The belts in a robot's forearm run under two covers laid end to end on one flat aluminium face. The joint must keep out dust and water and survive repeated opening. Datum: wrist axis; y runs rearward; mm.

- Cover rim, outside: round end R82, hollow waists R400, then straight sides at ±68, ending square at y 564. The rim is about 4.5 wide, with bosses at the screws.
- The covers meet at y 245, with a gap of about 2 that is filled with sealant.
- Recesses in the face: R56 round the wrist axis, and ±52 wide from y 272 to 500. The wrist reducer and the motor plates sit there; the belts and their pulleys run above the face, within ±34.
- Twelve M4 screws: (−50, ±53), (105, ±60), (228, ±60), (264, ±60), (392, ±60), (510, ±60).
- The covers are placed for a seal 0.8 thick when tightened.
- Traces of grease inside. 300 a year.

One continuous piece under both covers is the main choice. Two pieces would put a butt joint exactly where the covers meet and where water would find it.

It is cut from 1 mm NBR sheet, which stands grease. Squeezed to 0.8 mm it is compressed by a fifth, enough to follow a milled face without creeping out.

The outside follows the rim 0.5 mm in, so no rubber shows or gets caught. That still leaves 4 mm of contact on the narrow rim. Inward I make the band wider than the rim: 17.5 mm round the end and 14.5 mm along the sides. It then surrounds every screw hole and is stiff enough to lay in place by hand, while staying clear of the recesses by 1 mm or more. Across the rear there are no screws, so 6 mm is enough. The holes are 4.5 mm, and the screws through them keep the gasket in place.

The part in CadQuery (millimetres):

```python
"""Cover gasket, flat on z = 0. Its x is the brief's y, rearward from the wrist axis, and its y runs across."""

import math
import cadquery as cq


def paired(points):
    return [(a, side * b) for a, b in points for side in (1, -1)]


CLEAR = {3: 3.4, 4: 4.5, 5: 5.5, 6: 6.6, 8: 9, 10: 11, 12: 13.5, 16: 18, 24: 26}
GASKET_T = 1  # flat rubber gaskets: as cut
END_R = 82
BEAM_H = 68
WAIST_R = 400
COVER_REAR = 564
FRONT_COVER_SCREWS, REAR_COVER_SCREWS = paired([(-50, 53), (105, 60), (228, 60)]), paired([(264, 60), (392, 60), (510, 60)])


def gasket(outline, opening, screws, screw):
    return (
        outline.extrude(GASKET_T)
        .cut(opening.extrude(GASKET_T))
        .faces(">Z")
        .workplane(origin=(0, 0, GASKET_T))
        .pushPoints(screws)
        .hole(CLEAR[screw])
    )


def side_outline(r, h, rear):
    """The round end, the hollow waist and the straight beam."""
    waist = math.sqrt((r + WAIST_R) ** 2 - (h + WAIST_R) ** 2)
    turn = math.atan2(waist, h + WAIST_R)
    x, y = r * math.sin(turn), r * math.cos(turn)
    mid_x, mid_y = waist - WAIST_R * math.sin(turn / 2), h + WAIST_R * (1 - math.cos(turn / 2))
    return (
        cq.Workplane("XY")
        .moveTo(x, -y)
        .threePointArc((-r, 0), (x, y))
        .threePointArc((mid_x, mid_y), (waist, h))
        .lineTo(rear, h)
        .lineTo(rear, -h)
        .lineTo(waist, -h)
        .threePointArc((mid_x, -mid_y), (x, -y))
        .close()
    )


result = gasket(
    side_outline(END_R - 0.5, BEAM_H - 0.5, COVER_REAR - 0.5),
    side_outline(END_R - 18, BEAM_H - 15, COVER_REAR - 6.5),
    FRONT_COVER_SCREWS + REAR_COVER_SCREWS,
    4,
)
```
